A control cabinet has a doorway front and rear, and this part forms the sill or the head of one, completing the frame that the door's rubber seal presses on. Taking the doorway's mid-height and the plane of the seal face as datums, the side walls' inner faces are 356 mm apart, their own seal faces end 178.5 mm from mid-height, the 10 mm wide seal lands between 182.5 and 192.5 mm, squeezed by 2 mm, the door's edge is at 196.5 mm, and the roof's or floor's skirt has its edge at 198 mm and its inner face 17.5 mm in front of the seal plane. Oily dust must stay out, and 1200 are needed a year.

Two gaps need closing: the seal needs a flat face to press on, and the slot between that face and the cabinet's skirt must be shut. One L-shaped strip does both with a single bend. It is 2 mm DC01, laser cut, bent, welded in and powder coated with the cabinet.

The strip is 356 mm long, so it fits between the side walls. Its upright leg starts at 178.5 mm, where the walls' faces end, and lies in the same plane, so the seal crosses the joint without a step. The leg stays flat up to 196 mm, where the bend begins. That leaves 4 mm beside the seal on one side and 3.5 mm on the other.

The other leg reaches 17.5 mm forward to the skirt's inner face. It lies at 198 mm, 1.5 mm clear of the door's edge.

CAD program (build123d, mm):

```python
"""Door lip. Sill or head of a doorway: with the walls' returns it makes the face that the door's seal presses on"""

from build123d import *

X, Y, Z = Vector(1, 0, 0), Vector(0, 1, 0), Vector(0, 0, 1)


def pair(middle, half):
    return [middle - half, middle + half]


SHEET = 1.5
SHEET_2 = 2
CABINET_L = 360
CABINET_HALF = 221
DOOR_Z, DOOR_D, DOOR_GAP = (210, 603), 18, 1
DOORWAY_Z = (228, 585)
DOOR_MID = sum(DOOR_Z) / 2
DOOR_FACE = CABINET_HALF + DOOR_GAP + DOOR_D
SKETCH_PLANE = {"x": (Plane.YZ, 1, X), "y": (Plane.XZ, -1, Y), "z": (Plane.XY, 1, Z)}


def outline(corners):
    """A sketch from corners (u, v) or (u, v, radius)."""
    with BuildSketch() as sketch:
        Polygon(*[c[:2] for c in corners], align=None)
        for u, v, radius in (c for c in corners if len(c) > 2):
            fillet(sketch.vertices().sort_by_distance((u, v, 0))[0], radius)
    return sketch.sketch


def prism(axis, span, shape, mode=Mode.ADD):
    """Extrudes a sketch, or a list of corners, along an axis; its u and v are the other two axes in their order."""
    plane, sign, way = SKETCH_PLANE[axis]
    sketch = outline(shape) if isinstance(shape, list) else shape
    extrude(plane.offset(sign * min(span)) * sketch, amount=max(span) - min(span), dir=way, mode=mode)


def folded(line, t):
    """The section of a bent sheet: one face follows the line, the metal lies to its left; a third number is a bend's inner radius."""
    points = [Vector(*p[:2]) for p in line]
    ways = [(b - a).normalized() for a, b in zip(points, points[1:])]
    lefts = [Z.cross(w) for w in ways]
    near, far = [line[0][:2]], [tuple(points[0] + lefts[0] * t)[:2]]
    for k in range(1, len(line) - 1):
        inner = line[k][2] if len(line[k]) > 2 else t
        turns_left = ways[k - 1].cross(ways[k]).Z > 0
        mitre = points[k] + (lefts[k - 1] + lefts[k]) * (t / (1 + lefts[k - 1].dot(lefts[k])))
        near.append((*line[k][:2], inner + t * turns_left))
        far.append((mitre.X, mitre.Y, inner + t * (not turns_left)))
    return near + [line[-1][:2], tuple(points[-1] + lefts[-1] * t)[:2]] + far[::-1]


edge, shut, reach = DOORWAY_Z[1] - DOOR_MID, DOOR_Z[1] + 1.5 - DOOR_MID, DOOR_FACE - SHEET - CABINET_HALF
with BuildPart() as lip:
    prism("x", pair(0, CABINET_L / 2 - SHEET_2), folded([(0, edge), (0, shut), (reach, shut)], SHEET_2))

result = lip.part
```
